- Holds one fixed 12 kV contact behind an earthed wall, and lets the moving contact reach it through that wall.
- Datum: the wall's rear face, on the contact's axis. The wall is 3 mm thick, with a Ø128 hole and four Ø9 holes on a 120 mm square.
- Contact: Ø35, from 62 to 147 mm behind the datum. Its copper bar, 50 × 8 mm, lies at 147–155 mm and leaves at right angles to the axis. In half of the boxes a 2 mm sleeve covers it from 45 mm off the axis, and makes it 54 × 12 mm there. One M10 screw clamps both.
- Moving contact: Ø70, enters to 85 mm.
- A shutter slides 63 mm in front of the datum. Neighbouring contacts stand 210 mm to the side.
- 75 kV impulse. In a short circuit, 800 N sideways at 75 mm and 800 N at 151 mm.
- Needed: 1800 a year.

The box has to insulate and carry load at once, in a deep shape with metal threads. Epoxy gelled under pressure in a heated mould does this, and 1800 a year pays for the mould.

A Ø126 spout passes through the wall and ends 58 mm in front of the wall's rear face, 5 mm short of the shutter. Its bore narrows from Ø114 at the mouth to Ø94 near the floor, which leaves almost 15 mm round the moving contact and lets the core draw out.

The 150 mm square flange, 25 mm thick, holds four cast-in M8 inserts. The fault's moment, 800 × 0.075 + 800 × 0.151 ≈ 180 N m, pulls two of them with 750 N each. A Ø30 brass insert at 155 mm takes the contact's screw. It stands 3 mm out of the resin, so the bar seats on metal.

The bar leaves through a chimney with a 56 × 14 mm slot. As drawn, the slot has no taper over the 70 mm or so from the bore to its mouth, and its core would bind in the cured resin. Before the mould is made, the slot must widen evenly to 59 × 17 mm at the mouth, about 1° a side. Three ribs behind the flange lengthen the surface path to the wall.

CAD program (CadQuery, mm):

```python
"""Contact box. Its spout passes through the contact wall; the bar leaves by the chimney."""

import cadquery as cq

SPOUT_D, SPOUT_REACH, SPOUT_SEAT = 126, 58, 155  # contact box
FLANGE, FLANGE_THICK, FLANGE_PITCH = 150, 25, 120
BRANCH_WIDTH = 50
BRANCH_THICK = 8
INSERT = {8: (14, 21), "seat": (30, 55)}  # diameter, length


def turned(profile):
    """Revolves a profile of (radius, z) about z."""
    return cq.Workplane("XZ").polyline(profile).close().revolve(360, (0, 0, 0), (0, 1, 0))


def insert_body(size):
    """The resin fills its waist and its knurl, and anchors it."""
    r, length = INSERT[size][0] / 2, INSERT[size][1]
    waist = (length / 2 - 2, length / 2 + 2)
    return turned([(0, 0), (r, 0), (r, waist[0]), (r - 1, waist[0]), (r - 1, waist[1]), (r, waist[1]), (r, length - 1), (r - 1, length), (0, length)])


def sheds(core, rim, places):
    """Points of a turned profile: creepage ribs on a core of that radius."""
    return [point for z in places for point in ((core, z - 5), (rim - 1, z - 2.5), (rim, z - 1), (rim, z + 1), (rim - 1, z + 2.5), (core, z + 5))]


r, floor, end, bar = SPOUT_D / 2, SPOUT_SEAT + 3, SPOUT_SEAT + INSERT["seat"][1] + 8, SPOUT_SEAT - BRANCH_THICK / 2

body = turned([(0, -SPOUT_REACH), (r - 3, -SPOUT_REACH), (r - 1, 2 - SPOUT_REACH), (r, 0), (r - 3, FLANGE_THICK), *sheds(r - 3, r + 8, (50, 75, 100)), (r - 7, end - 12), (r - 19, end), (0, end)])
flange = cq.Workplane("XY").rect(FLANGE, FLANGE).extrude(FLANGE_THICK).edges("|Z").fillet(15)
chimney = cq.Workplane("XZ").center(0, bar).rect(BRANCH_WIDTH + 24, 34).extrude(-115).edges("|Y").fillet(10)

cavity = turned([(0, -SPOUT_REACH), (r - 6, -SPOUT_REACH), (r - 8, 2 - SPOUT_REACH), (r - 16, floor - 5), (r - 21, floor), (0, floor)])
duct = cq.Workplane("XZ").center(0, bar).rect(BRANCH_WIDTH + 6, 14).extrude(-115).edges("|Y").fillet(2)

flange_insert = insert_body(8).val()
flange_fixing = (
    cq.Workplane("XY")
    .rarray(FLANGE_PITCH, FLANGE_PITCH, 2, 2)
    .eachpoint(lambda place: flange_insert.moved(place))
)

result = (
    body.union(flange)
    .union(chimney)
    .cut(cavity)
    .cut(duct)
    .cut(flange_fixing)
    .cut(insert_body("seat").translate((0, 0, SPOUT_SEAT)))
)
```
